A scraper boom hangs on a pivot near its upper end, and this is the upper part of its left side. From the top shaft's axis, with x down the boom and z square to it, a 63.5 mm pivot tube crosses at (137, −236). The trough's floor meets the inner face along a line from (−20, −189) toward (1000, −108), and a chute from (−21, −198) to (−127, −379). The lower side plate joins at x = 630.

The 60 mm top shaft is put in from behind and slides for chain tension. Its slide is clamped outside by M16 screws at (275, −55) and (320, 55). Scraper flights pass 3 mm from the inner face. The pivot loads this side with up to 50 kN. Wet, abrasive sludge; 40 a year.

With flights 3 mm away, nothing may stand out on the inner face. The two slide screws are therefore countersunk from inside, in 17.5 mm holes, and their nuts go outside. 9.53 mm S355 plate is thick enough for the sunk heads. At the pivot, 50 kN on 63.5 × 9.53 mm is 83 MPa.

The outline follows the neighbours. A 175 mm radius surrounds the top shaft, a tail runs down beside the chute, and a lobe of 48 mm radius surrounds the pivot tube. The lower edge stays below the trough's floor, so the floor is welded against a full face.

A slot 72 mm high is open to the rear and ends at x = 45. The shaft goes in there and can move for tension. The end at x = 630 is straight for a butt weld. The plate is cut by laser, and only the countersinks are machined.

The part in CadQuery (millimetres):

```python
"""Boom root. The left one, in side view: y is the brief's z, and z runs from the outer face (0) to the inner."""

from math import atan2, cos, degrees, dist, radians, sin
import cadquery as cq

T10 = 9.53
CLEAR = {3: 3.4, 6: 6.6, 8: 9, 10: 11, 12: 13.5, 16: 17.5, 20: 22, 24: 25}  # ISO 273
COUNTERSUNK = {16: (33.6, 10)}  # ISO 10642: head, key
WELD_GAP = 0.2


def polar(radius, angle, centre=(0, 0)):
    return centre[0] + radius * cos(radians(angle)), centre[1] + radius * sin(radians(angle))


BOOM_POSE = 36.5
PIVOT, TOP_SHAFT_AT = (10, 1054), (40, 1325)
BOOM_EDGE = 175
BOOM_SEAM = 630
WAIST = (1000, -108)
PIVOT_IN_BOOM = polar(dist(PIVOT, TOP_SHAFT_AT), degrees(atan2(PIVOT[1] - TOP_SHAFT_AT[1], PIVOT[0] - TOP_SHAFT_AT[0])) + BOOM_POSE)
PIVOT_TUBE_D = 63.5
CHUTE, CHUTE_CORNER = ((-21, -198), (-127, -379)), (-128, -172)
SLIDE_BOLTS = [(275, -55), (320, 55)]

# The lower edge runs on towards the waist, but this plate ends at the seam
KNEE = (382, -184)
SEAM_Y = KNEE[1] + (BOOM_SEAM - KNEE[0]) * (WAIST[1] - 14 - KNEE[1]) / (WAIST[0] - KNEE[0])

plate = (
    cq.Workplane("XY")
    .polyline([
        (0, BOOM_EDGE),
        polar(BOOM_EDGE, 210),
        CHUTE_CORNER,
        (CHUTE[1][0] - 3, CHUTE[1][1] - 4),
        (CHUTE[1][0] + 7, CHUTE[1][1] - 8),
        (-18, -222),
        (202, -222),
        KNEE,
        (BOOM_SEAM, SEAM_Y),
        (BOOM_SEAM, BOOM_EDGE),
    ])
    .close()
    .extrude(T10)
    .edges(cq.selectors.NearestToPointSelector((-18, -222, T10 / 2)))
    .fillet(30)
    .union(cq.Workplane("XY").circle(BOOM_EDGE).extrude(T10))
    .union(cq.Workplane("XY").center(*PIVOT_IN_BOOM).circle(48).extrude(T10))
)

# the top shaft slides in from behind
shaft_slot = (
    cq.Workplane("XY")
    .box(245, 72, T10 + 2, centered=(False, True, False))
    .edges("|Z and >X")
    .fillet(20)
    .translate((-200, 0, -1))
)

result = (
    plate.cut(shaft_slot)
    .cut(
        cq.Workplane("XY", origin=(0, 0, -1))
        .center(*PIVOT_IN_BOOM)
        .circle((PIVOT_TUBE_D + WELD_GAP) / 2)
        .extrude(T10 + 2)
    )
    .copyWorkplane(cq.Workplane("XY", origin=(0, 0, T10)))
    .pushPoints(SLIDE_BOLTS)
    .cskHole(CLEAR[16], COUNTERSUNK[16][0], 90)  # the flights pass over the heads of the slide's screws
)
```
